- One of two feet by which a 13.4 kg gear reducer hangs from an overhead machine frame.
- Datum: middle of the line where the frame's underside meets the reducer's flat side; x along that line, y away from the reducer, z down.
- Frame: 5/16 in bolts at x = ±73, y = 20, tightened from below.
- Reducer: 3/8 in bolts through its side at x = ±49, z = 20, each clamping with 15.7 kN.
- Worst load: 1.8 kN down at one frame bolt, and 2.3 kN of slip at one reducer bolt, held by friction alone.
- Dusty indoor air.
- 2,000 a year; the cheapest sound solution wins.

Two flat faces at a right angle, each with two holes, are a piece of steel angle. I saw it from 1 1/4 × 3/16 in stock, 177.8 mm long, and drill it, with no pattern or bending tool to pay for.

The frame holes are 8.7 mm and the reducer holes 9.9 mm, for easy fitting. The upright leg's lower corners are trimmed; 5.9 mm of steel remains between hole and slope.

The sole is the part to watch. The bolt pulls 15 mm from the upright leg. With the sole held flat at the bolt and stiff at the heel, half of 1.8 kN × 15 mm bends it, about 14 N m. Over the 23 mm of width left beside the bolt hole, 4.76 mm thick, that is some 160 MPa, about two thirds of the yield of S235. A load test should confirm it.

Friction of 0.2 under 15.7 kN holds 3.1 kN against the 2.3 kN of slip. Paint would creep under that clamp, so the gripping face stays bare, and so does a 20 mm spot round each reducer hole on the leg's other face, where the bolt head or washer presses. The rest is painted.

The model, in CadQuery:

```python
"""Foot. The heel of the angle lies on the x axis, with the sole on z = 0."""

import cadquery as cq

BOLT_X = 49
BOLT_HOLE = 9.9
FOOT_L, FOOT_LEG, FOOT_T, FOOT_TIP, FOOT_TOE = 177.8, 31.75, 4.76, 6.3, 51
FOOT_BOLT, FOOT_HOLE, FOOT_HOLE_X, FOOT_HOLE_Y = 20, 8.7, 73, 20

upright = (
    cq.Workplane("XZ")
    .polyline([
        (-FOOT_L / 2, 0),
        (FOOT_L / 2, 0),
        (FOOT_L / 2, FOOT_TIP),
        (FOOT_TOE, FOOT_LEG),
        (-FOOT_TOE, FOOT_LEG),
        (-FOOT_L / 2, FOOT_TIP),
    ])
    .close()
    .pushPoints([(-BOLT_X, FOOT_BOLT), (BOLT_X, FOOT_BOLT)])
    .circle(BOLT_HOLE / 2)
    .extrude(-FOOT_T)
)

sole = (
    cq.Workplane("XY")
    .box(FOOT_L, FOOT_LEG, FOOT_T, centered=(True, False, False))
    .faces(">Z")
    .workplane(origin=(0, 0, 0))
    .pushPoints([(-FOOT_HOLE_X, FOOT_HOLE_Y), (FOOT_HOLE_X, FOOT_HOLE_Y)])
    .hole(FOOT_HOLE)
)

result = upright.union(sole)
```
